In a syringe pump, this nut links the pusher to the lead screw and lets go when a button is pressed. It slides in a 13 mm bore across the pusher, which is open at the front and ends 23 mm behind the screw's axis. The screw is 8 mm across with a 6.4 mm root and 1.25 mm pitch; its load flank leans 7 degrees and its idle flank is bevelled at 45. A spring, 9.5 mm across, pushes the nut forward from the bore's end: 21 N at 17 mm long, 26 N at 14 mm. Pressing moves the nut 3 mm rearward. A fixed bushing 8.03 mm in diameter crosses the bore 31 mm ahead of the screw, parallel to it. The button has an M4 hole 8.5 mm deep and seats 40 mm ahead of the screw. Thrust reaches 235 N, with oil. Yearly need: 1,200.

The spring pushes forward, so the thread has to lie behind the screw. An opening 10 x 9 mm lets the screw through and leaves about a quarter turn of thread. Over some ten pitches that is roughly 40 mm² of flank, so 235 N makes 6 MPa, modest for oiled brass on steel.

The body is a 12.94 mm bar, 0.06 mm under the bore. A slot 8.3 mm wide takes the crossing bushing. It keeps the nut from turning, and its rear end rests on the bushing when the thread is in mesh, so the screw doesn't carry the spring. The nut's back stands 20 mm behind the axis and bottoms after 3 mm, well past the thread's depth.

A pocket 10 mm wide and 14 deep houses the spring. The front ends in a 6 mm M4 stud with a relief, so the button seats flat. I turn the nut from C360, then slot and thread it across.

CAD program (FreeCAD, mm):

```python
"""Half nut."""

import FreeCAD as App
import Part
from FreeCAD import Vector
import math

PUSHER_W = 85
ROD_Y = 31
BUSH_D = 8
BUSH_PRESS = 0.03
SCREW_D = 8
PITCH = 1.25
THREAD_DEPTH = 0.8
ROOT_W = 0.57
FLANK, LEAD_IN = 7, 0.38  # buttress form, so that thrust doesn't cam the nut open; the idle flank is bevelled 45 degrees this deep, which points the crests so that the nut drops in
BUTTON_D, BUTTON_L, BUTTON_OUT, RELEASE = 13, 10.5, 8, 3
NUT_D, NUT_FRONT, NUT_BACK, NUT_STUD = BUTTON_D - 0.06, PUSHER_W / 2 + BUTTON_OUT - BUTTON_L, 20, 6
NUT_POCKET_D, NUT_POCKET_L, NUT_MINOR, NUT_MAJOR, NUT_RELIEF = 10, 14, 6.6, 8.2, 1.2
NUT_GAP, NUT_GAP_R, NUT_GAP_Y = (10, 9), 2.8, -2.3  # this opening leaves a quarter turn of thread behind the screw
KEYWAY_W = BUSH_D + 0.3
KEYWAY_Y = -ROD_Y - (RELEASE + KEYWAY_W - BUSH_D - BUSH_PRESS) / 2  # its rear end rests on the front bushing and takes the spring
ALONG_X = App.Rotation(Vector(0, 1, 0), 90)


def thread_groove(root, crest):
    """One turn of the groove, between these radii. The flank toward +z is idle on the screw, that toward -z in the nut."""
    s, slope = (1 if crest > root else -1), math.tan(math.radians(FLANK))
    past, knee = THREAD_DEPTH + 0.05, THREAD_DEPTH - LEAD_IN
    bevel = ROOT_W / 2 + knee * slope
    section = [(0, -ROOT_W / 2), (past, -ROOT_W / 2 - past * slope), (past, bevel + past - knee), (knee, bevel), (0, ROOT_W / 2)]
    points = [Vector(root + s * rise, 0, s * z) for rise, z in section]
    profile = Part.makePolygon(points + points[:1])
    helix = Part.makeHelix(PITCH, PITCH, SCREW_D / 2)
    return Part.Wire(helix.Edges).makePipeShell([profile], True, True)


# half section: radius, y
outline = [
    (0, -NUT_FRONT - NUT_STUD),
    (4 / 2 - 0.5, -NUT_FRONT - NUT_STUD),
    (4 / 2, -NUT_FRONT - NUT_STUD + 0.5),
    (4 / 2, -NUT_FRONT - NUT_RELIEF),
    (3 / 2, -NUT_FRONT - NUT_RELIEF),
    (3 / 2, -NUT_FRONT),
    (NUT_D / 2, -NUT_FRONT),
    (NUT_D / 2, NUT_BACK - 0.5),
    (NUT_D / 2 - 0.5, NUT_BACK),
    (NUT_POCKET_D / 2, NUT_BACK),
    (NUT_POCKET_D / 2, NUT_BACK - NUT_POCKET_L),
    (0, NUT_BACK - NUT_POCKET_L),
]
points = [Vector(0, y, r) for r, y in outline]
nut = Part.Face(Part.makePolygon(points + points[:1])).revolve(Vector(0, 0, 0), Vector(0, 1, 0), 360)

bore = Part.makeCylinder(NUT_MINOR / 2, 2 * BUTTON_D, Vector(-BUTTON_D, 0, 0), Vector(1, 0, 0))

gap = Part.makeBox(2 * BUTTON_D, NUT_GAP[0], NUT_GAP[1],
                   Vector(-BUTTON_D, NUT_GAP_Y - NUT_GAP[0] / 2, -NUT_GAP[1] / 2))
gap = gap.makeFillet(NUT_GAP_R, [e for e in gap.Edges if e.BoundBox.XLength > BUTTON_D])

# the front bushing passes here and keys the nut
front, rear, r = KEYWAY_Y - RELEASE / 2, KEYWAY_Y + RELEASE / 2, KEYWAY_W / 2
a = Vector(-BUTTON_D, front, -r)
b = Vector(-BUTTON_D, rear, -r)
c = Vector(-BUTTON_D, rear, r)
d = Vector(-BUTTON_D, front, r)
slot = Part.Wire([
    Part.LineSegment(a, b).toShape(),
    Part.Arc(b, Vector(-BUTTON_D, rear + r, 0), c).toShape(),
    Part.LineSegment(c, d).toShape(),
    Part.Arc(d, Vector(-BUTTON_D, front - r, 0), a).toShape(),
])
keyway = Part.Face(slot).extrude(Vector(2 * BUTTON_D, 0, 0))

nut = nut.cut(bore).cut(gap).cut(keyway)

groove = thread_groove(NUT_MAJOR / 2, NUT_MINOR / 2)
for k in range(-7, 6):
    place = App.Placement(Vector((k + 0.5) * PITCH, 0, 0), ALONG_X)
    nut = nut.cut(groove.transformed(place.toMatrix()))

result = nut
Part.show(result)
```
